Datum: centre of the housing at its seam, z up, mm.
- Hinged top of a benchtop reader, 420 × 424 at the seam. It opens 105°; warm air must escape.
- Rests on a tongue 413.8 × 417.8 outside, 1.9 thick, 3 high.
- Hinges 50 × 50, centred on the seam: rear face y 205.5, M5 at x ±105/±135, z 15.
- M4 screws rise at (±199, −168) to z 10.
- Drawer frame in the front: x 1 to 190, up to z 27.
- Detector, 23 across, at (25, −78), top z 114.
- A separate panel closes the right shoulder, x over 85, y −202 to 72. It reaches down the side to z 32; its front edge slants from y −202 at z 73 to y −183.5 at z 32. Screws from inside at (100, −110), (100, 57), (185, 57).
- Control strip 141 × 19.5 × 0.25 at (−100, −193), facing a seated user. Along it: board screws −68, 28, 68, 10.3 below the face; lamps −51, −24.5, 2; key 23.5 × 12.5 at 49.5. Under the strip, over the lamps, a clear film 68 × 13 × 0.25, its middle at −24.5 and 2 toward the user.
- Label 70 × 20 × 0.25 at (−116, −144.5).
- 200 a year.

Only the detector is tall, so only the middle is. The shoulders stop at z 100, or 111 at the rear, and a hood from x −167 to 84 rises to z 121. With 4 mm walls that leaves about 3 mm over the tube. The front slopes at 21° to turn the control strip toward the user, and shallow recesses set strip and label flush.

At 200 a year I cast it in polyurethane and paint it. The sides have 2.5° of draft, and slides form the side vents and the hinge seats. The bosses for the strip's board stand upright rather than square to the slope, so that they leave the mould. Their 2.3 mm screw holes do run square to it, and are drilled after casting.

The groove gives the tongue 1.3 mm on each side, because castings this wide vary by that much. Ribs hold the cast-in inserts, and a ledge carries the separate panel.

Fifteen slots in the left side let air in, and twenty-five along the hood's right edge let it out.

CAD program (build123d, mm):

```python
"""Cover. Here z counts from the bench, so the seam lies at z 99, not at 0."""

import functools
import math
from build123d import *

WIDTH, DEPTH, HEIGHT = 420, 424, 220
SEAM = 99
REVEAL = 0.6
TONGUE = 3
WALL, SHELL_WALL, LIP, SEAM_PLAY, DRAFT, EDGE = 4, 5, 1.8, 1.3, 2.5, 3  # the play takes 0.3% on each casting
SLOPE, BROW, SHOULDER = 21, 168, 199
STEP_Y, STEP_Z, STEP_END, LEDGE_Z = 72, 210, 186, 200
HOOD_X, NOSE_Y, CREASE_Y, HOOD_END, HOOD_LEDGE = (-167, 84), -180, -125, 194, 211
BUMP_X, BUMP_Z = (-125, -65), 217
SLOT_W, SLOT_PITCH, SLOTS, SLOTS_Y, SLOTS_Z = 3, 7, 25, -34, 202
INTAKES, INTAKE_Z, INTAKE_H = 15, 175, 32  # slots in the left side
HATCH_X = 85.2
HATCH_FRONT = -202
HATCH_FOOT = -183.5
HATCH_Z = 131
HATCH_SCREWS = [(100, -110), (100, 57), (185, 57)]
PRY_X, PRY_W = -40, 20
STRIP_AT, STRIP, BADGE_AT, BADGE, FILM = (-100, -193), (141, 19.5), (-116, -144.5), (70, 20), 0.25
LAMP_X = (-51, -24.5, 2)
LAMP_Y = -2
KEY_X = 49.5
KEY = (23.5, 12.5)
LAMP_WINDOW = (68, 13)  # clear film under the strip
PANEL_HOLES = [(-68, 0), (28, 0), (68, 0)]
PANEL_DROP = 10.3
HINGE_X = (-120, 120)
HINGE_R = 6.5
HINGE_PITCH = 30
PAD_Y = 195
LATCHES = [(-199, -168), (199, -168)]
LATCH_CONE = 2.5
DOOR_X, BEZEL_Y, BEZEL, BEZEL_Z = 95.5, -211, (189, 58), 97
LOW, HIGH = (Align.CENTER, Align.CENTER, Align.MIN), (Align.CENTER, Align.CENTER, Align.MAX)
CUT = Mode.SUBTRACT
X, Y, Z = Vector(1, 0, 0), Vector(0, 1, 0), Vector(0, 0, 1)


def tan(degrees):
    return math.tan(math.radians(degrees))


def lean(z):
    """How far the drafted sides stand in from the seam."""
    return abs(z - SEAM) * tan(DRAFT)


def facing(x, y, z, way, across=None):
    return Plane(origin=(x, y, z), x_dir=across, z_dir=way).location


def block(x, y, z, mode=Mode.ADD):
    with Locations((sum(x) / 2, sum(y) / 2, sum(z) / 2)):
        Box(abs(x[1] - x[0]), abs(y[1] - y[0]), abs(z[1] - z[0]), mode=mode)


def bore(d, depth):
    Cylinder(d / 2, depth, align=HIGH, mode=CUT)


BROW_Y = lean(BROW) - DEPTH / 2
SLOPE_UP = Vector(0, -tan(SLOPE), 1).normalized()
ON_PANEL = facing(*STRIP_AT, BROW + (STRIP_AT[1] - BROW_Y) * tan(SLOPE), SLOPE_UP, X)
ON_BADGE = facing(*BADGE_AT, HEIGHT + (BADGE_AT[1] - CREASE_Y) * tan(SLOPE), SLOPE_UP, X)
ON_HINGES = [facing(x, DEPTH / 2 - HINGE_R, SEAM, Y, Z) for x in HINGE_X]
HINGE_SCREWS = [hinge * Pos(u, v) for u in (-HINGE_PITCH / 2, HINGE_PITCH / 2) for hinge in ON_HINGES for v in (-HINGE_PITCH / 2, HINGE_PITCH / 2)]
ON_LATCHES = [facing(*at, SEAM + TONGUE + LATCH_CONE, -Z) for at in LATCHES]
PANEL_SCREWS = [ON_PANEL * facing(*at, -PANEL_DROP, -Z) for at in PANEL_HOLES]


def tier(outline, rounds, left, right, inset):
    """One tier of the cover: its side view between two drafted sides, or the room inside it."""
    with BuildPart() as body:
        with BuildSketch(Plane.YZ) as view:
            Polygon(*outline, align=None)
            if inset:
                offset(amount=-inset, kind=Kind.INTERSECTION)
            else:
                for corner, radius in rounds:
                    fillet(view.vertices().sort_by_distance(outline[corner])[0], radius)
        extrude(amount=WIDTH, both=True)
        low, high = SEAM - 20, HEIGHT + 20
        with BuildSketch(Plane.XZ):
            Polygon(*[(x + side * ((z - SEAM) * tan(DRAFT) + inset), z) for x, side, z in ((left, 1, low), (right, -1, low), (right, -1, high), (left, 1, high))], align=None)
        extrude(amount=DEPTH, both=True, mode=Mode.INTERSECT)
        if not inset:
            sides = body.faces().sort_by(Axis.X)
            fillet([e for side in (sides[0], sides[-1]) for e in side.edges().sort_by(Axis.Z)[1:]], EDGE)
    return body.part


@functools.cache
def shoulders(inset=0):
    foot = DEPTH / 2 + lean(SEAM - 20)
    outline = [(-foot, SEAM - 20), (foot, SEAM - 20), (DEPTH / 2 - lean(LEDGE_Z), LEDGE_Z), (STEP_END + 0.5, LEDGE_Z), (STEP_END, STEP_Z),
               (STEP_Y + 0.5, STEP_Z), (STEP_Y, SHOULDER), (BROW_Y + (SHOULDER - BROW) / tan(SLOPE), SHOULDER), (BROW_Y, BROW)]
    return tier(outline, [(2, 3.5), (4, 3.5), (5, 3.5), (7, 6), (8, 6)], -WIDTH / 2, WIDTH / 2, inset)


@functools.cache
def hood(inset=0):
    back = DEPTH / 2 - lean(HOOD_LEDGE) - 1
    outline = [(NOSE_Y - 2, 150), (back + 1, 150), (back, HOOD_LEDGE), (HOOD_END + 0.5, HOOD_LEDGE), (HOOD_END, HEIGHT), (CREASE_Y, HEIGHT), (NOSE_Y, HEIGHT + (NOSE_Y - CREASE_Y) * tan(SLOPE))]
    return tier(outline, [(2, 3.5), (4, 3.5), (5, 6), (6, 5)], HOOD_X[0] - lean(SHOULDER), HOOD_X[1] + lean(SHOULDER), inset)


def hatch_room(grow):
    with BuildPart() as room:
        with BuildSketch(Plane.YZ.offset(HATCH_X - grow)):
            Polygon((HATCH_FOOT, HATCH_Z), (STEP_Y - 0.3, HATCH_Z), (STEP_Y - 0.3, 250), (HATCH_FRONT, 250), (HATCH_FRONT, BROW + 4), align=None)
            if grow:
                offset(amount=grow, kind=Kind.INTERSECTION)
        extrude(amount=WIDTH / 2)
    return room.part


def seam_ring(outer, inner, height):
    with BuildPart() as ring:
        with BuildSketch(Plane.XY.offset(SEAM)):
            RectangleRounded(WIDTH - 2 * outer, DEPTH - 2 * outer, 1.5)
            Rectangle(WIDTH - 2 * inner, DEPTH - 2 * inner, mode=CUT)
        extrude(amount=height)
    return ring.part


def openings(hinge_screws):
    """What the cover gives up at the seam: the drawer frame's window and the hinges' seats."""
    block((DOOR_X - BEZEL[0] / 2 - 0.5, DOOR_X + BEZEL[0] / 2 + 0.5), (-DEPTH, BEZEL_Y + 10), (BEZEL_Z - BEZEL[1] / 2 - 0.5, BEZEL_Z + BEZEL[1] / 2 + 0.5), CUT)
    with Locations(*ON_HINGES):
        Box(52, 52, 10, align=LOW, mode=CUT)
    with Locations(*hinge_screws):
        bore(6, 8)


def panel_windows(lamp, mode):
    with Locations(*[(x, LAMP_Y) for x in LAMP_X]):
        RectangleRounded(*lamp, 0.5, mode=mode)
    with Locations((KEY_X, 0)):
        RectangleRounded(KEY[0] + 0.6, KEY[1] + 0.6, 1.3, mode=mode)


with BuildPart() as cover:
    add(shoulders())
    add(hood())
    with BuildPart(mode=Mode.PRIVATE) as bump:
        block(BUMP_X, (HOOD_END - 4, DEPTH / 2 - lean(HOOD_LEDGE) - 1.5), (HOOD_LEDGE - 3.5, BUMP_Z))
        fillet(bump.edges().group_by(Axis.Z)[-1], 1.5)
    add(bump.part)
    add([shoulders(WALL), hood(WALL)], mode=CUT)
    with BuildPart():  # ribs for the inserts of the hinges and the captive screws
        for x in HINGE_X:
            block((x - 31, x + 31), (PAD_Y, DEPTH), (SEAM, LEDGE_Z - 1))
        for x, y in LATCHES:
            block((x - math.copysign(6, x), 2 * x), (y - 6, y + 6), (SEAM + TONGUE, HEIGHT))
        add(shoulders(1), mode=Mode.INTERSECT)
    split(bisect_by=Plane.XY.offset(SEAM + REVEAL))
    add(hatch_room(0), mode=CUT)
    add((shoulders(WALL) - shoulders(2 * WALL)) & (hatch_room(WALL) - hatch_room(-2 * WALL)))  # the hatch lies on this ledge
    with Locations(*[(*at, SHOULDER - WALL) for at in HATCH_SCREWS]):
        Cylinder(8, 9, align=HIGH)
        bore(8.5, 6)
        bore(3.4, 9)
    with Locations(*ON_LATCHES):
        bore(5, 8)
        Cone(2.5, 4.5, LATCH_CONE, align=LOW, mode=CUT)  # leads the screw in
    add(seam_ring(LIP, SHELL_WALL + SEAM_PLAY, TONGUE), mode=CUT)  # the cover rests on the lower shell's tongue
    openings(HINGE_SCREWS[4:])
    block((PRY_X - PRY_W / 2, PRY_X + PRY_W / 2), (-DEPTH, 2 - DEPTH / 2), (SEAM, SEAM + 1.5), CUT)
    with BuildSketch(Plane.YZ.offset(HOOD_X[1] - WALL - 1)):
        with Locations((SLOTS_Y, SLOTS_Z)), GridLocations(SLOT_PITCH, 1, SLOTS, 1):
            Rectangle(SLOT_W, 20, align=(Align.CENTER, Align.MIN))
    extrude(amount=WALL + 2, mode=CUT)
    with BuildSketch(Plane.YZ.offset(-WIDTH / 2)):
        with Locations((0, INTAKE_Z)), GridLocations(SLOT_PITCH, 1, INTAKES, 1):
            Rectangle(SLOT_W, INTAKE_H)
    extrude(amount=3 * WALL, mode=CUT)
    with BuildSketch(ON_PANEL):
        RectangleRounded(STRIP[0] + 0.6, STRIP[1] + 0.6, 1.8)
    with BuildSketch(ON_BADGE):
        RectangleRounded(BADGE[0] + 0.6, BADGE[1] + 0.6, 1.8)
    extrude(amount=-FILM, mode=CUT)
    with BuildSketch(ON_PANEL * Pos(LAMP_X[1], LAMP_Y)):
        RectangleRounded(LAMP_WINDOW[0] + 0.6, LAMP_WINDOW[1] + 0.6, 1.8)
    extrude(amount=-2 * FILM, mode=CUT)
    with BuildSketch(ON_PANEL):
        panel_windows((6, 7), Mode.ADD)
    extrude(amount=-WALL, mode=CUT)
    with BuildSketch(ON_PANEL * Pos(0, -1, -PANEL_DROP)):  # the board's bosses stand upright, to leave the mould
        with Locations(*PANEL_HOLES):
            Circle(4.5)
    extrude(amount=PANEL_DROP - 2, dir=Z)
    with Locations(*PANEL_SCREWS):
        bore(2.3, 7.2)

result = cover.part
```
